A soft silicone neck is pushed onto a rigid tube inside a pool cleaner's valve. This piece stops the neck from spreading and slipping off.

- Datum: the lower shoulder of the groove in the neck, 0, positive toward the hose.
- Groove: 29.4 mm across at its floor, 5 mm wide, between shoulders of 33.2 and 32 mm.
- Tube inside the neck: 26 mm, with a barb 26.4 mm across just below the groove.
- Housing round it: bore 44.5 mm; water must pass between.
- Load: 0.35 bar on the tube's 531 mm² is 19 N along the axis, several times a second.
- The neck can be folded to fit. The owner changes it by hand.
- Chlorinated water. 30,000 a year.

The neck only needs something round it that doesn't stretch. Since the silicone folds, the ring can be closed, with no slit or clasp to open under the pulses.

It is acetal, injection moulded: stiff, and it takes up little water. Chlorine is its known weakness, so it has to be soaked and tested.

The bore is 29.4 mm, the size of the groove's floor, so the neck can't swell over the barb. At 2.2 mm thick the ring is 33.8 mm outside, which leaves 5.3 mm all round for water. It is 4.8 mm wide and drops into the 5 mm groove, whose shoulders keep it in place.

The inner edges are bevelled by about 0.5 mm so that they don't cut the silicone. Both faces fall away very slightly from the middle, where the two-plate mould parts.

CAD program (build123d, mm):

```python
"""Retaining ring."""

from build123d import *

RING_W = 5
RING_R = 14.7
RING_T = 2.2


def profile(points):
    """A sketch through (radius, z) points, to be revolved about Z."""
    return Face(Wire.make_polygon([(r, 0, z) for r, z in points]))


r0, r1, h = RING_R, RING_R + RING_T, RING_W - 0.2
with BuildPart() as ring:
    revolve(profile([(r0 + 0.5, 0), (r1 - 0.05, 0), (r1, h / 2), (r1 - 0.05, h), (r0 + 0.5, h), (r0 + 0.05, h - 0.5), (r0, h / 2), (r0 + 0.05, 0.5)]))

result = ring.part
```
